On a drone's folding propeller, two blades turn on steel pins that stand in a hub. This piece closes the head from above: it keeps the blades on their pins and supports the pins' free ends.

Datum: the rotor axis, on the hub's central post.

- The post is 8 mm across, with a 5 mm shaft through it.
- Pins: 3 mm, at 10.5 mm on either side of the axis, ending 1.9 mm above the post in a 0.3 mm chamfer.
- Blade roots: round, 8.6 mm across, centred on the pins, just below the post's top.
- A spinner, 18 mm across, presses the piece onto the post with about 1,000 N.
- At 10,500 rpm each pin pulls outward on it with up to 180 N.
- It turns with the rotor, so it must be balanced.
- Rain and dust, −15 to 40 °C.
- Needed: 12,000 a year.

Two pins pull apart, so the part is a flat tie between them. A flat shape at 12,000 a year suits a stamping die: the holes are pierced, then the outline is blanked from aluminium strip. Alloy 5052 resists rain without a coating.

The thickness is 2 mm, so the pins reach 1.9 mm into it and end just below the top face. At a pin the plate is about 12.3 mm wide; less the hole, that gives 180 / (9.1 × 2) = 10 MPa. Bearing, less the pin's chamfer, is 180 / (3 × 1.6) = 38 MPa. Both are low for this alloy.

The length of 30 mm covers the blade roots, which reach 14.8 mm from the axis. The width is 19.6 mm at the middle, enough for the whole base of the spinner, and narrows toward the pins to save turning mass. Corners are R5.

Holes of 3.2 mm for the pins and 5.2 mm for the shaft let it drop on by hand. They leave 0.1 mm round each pin, while a pin that sits tight in the hub leans only about 0.05 mm under its blade's full pull of 280 N. So the plate supports a pin only once it has worked loose and leans further; the 180 N is for that case. Until then the pin bears its blade alone, about 4 mm above the hub: 280 × 4 / 2.65 = 420 MPa in bending, which a hardened pin withstands. The outline is symmetrical, so it is balanced either way round.

The model, in FreeCAD:

```python
"""Hub plate."""

import FreeCAD as App
import Part
from FreeCAD import Vector

BLADE_PIN_X = 10.5
HUB_L, HUB_W, HUB_SHOULDER, HUB_EAR, HUB_CORNER_R = 30, 19.6, 5, 3.2, 5  # outline of hub and plate
PLATE_T = 2
PLATE_BORE, PLATE_PIN_HOLE = 5.2, 3.2


def both_sides(points):
    return [*points, *((-x, z) for x, z in points[::-1])]


BLADE_PINS = [(-BLADE_PIN_X, 0), (BLADE_PIN_X, 0)]
HUB_CORNERS = both_sides([(HUB_SHOULDER, -HUB_W / 2), (HUB_L / 2, -HUB_EAR), (HUB_L / 2, HUB_EAR), (HUB_SHOULDER, HUB_W / 2)])

outline = Part.makePolygon([Vector(x, y, 0) for x, y in HUB_CORNERS + HUB_CORNERS[:1]])
plate = Part.Face(outline).extrude(Vector(0, 0, PLATE_T))
plate = plate.makeFillet(HUB_CORNER_R, [e for e in plate.Edges if e.BoundBox.ZLength > PLATE_T / 2])

holes = [Part.makeCylinder(PLATE_BORE / 2, PLATE_T + 2, Vector(0, 0, -1))]
holes += [Part.makeCylinder(PLATE_PIN_HOLE / 2, PLATE_T + 2, Vector(x, y, -1)) for x, y in BLADE_PINS]
plate = plate.cut(holes)

result = plate
Part.show(result)
```
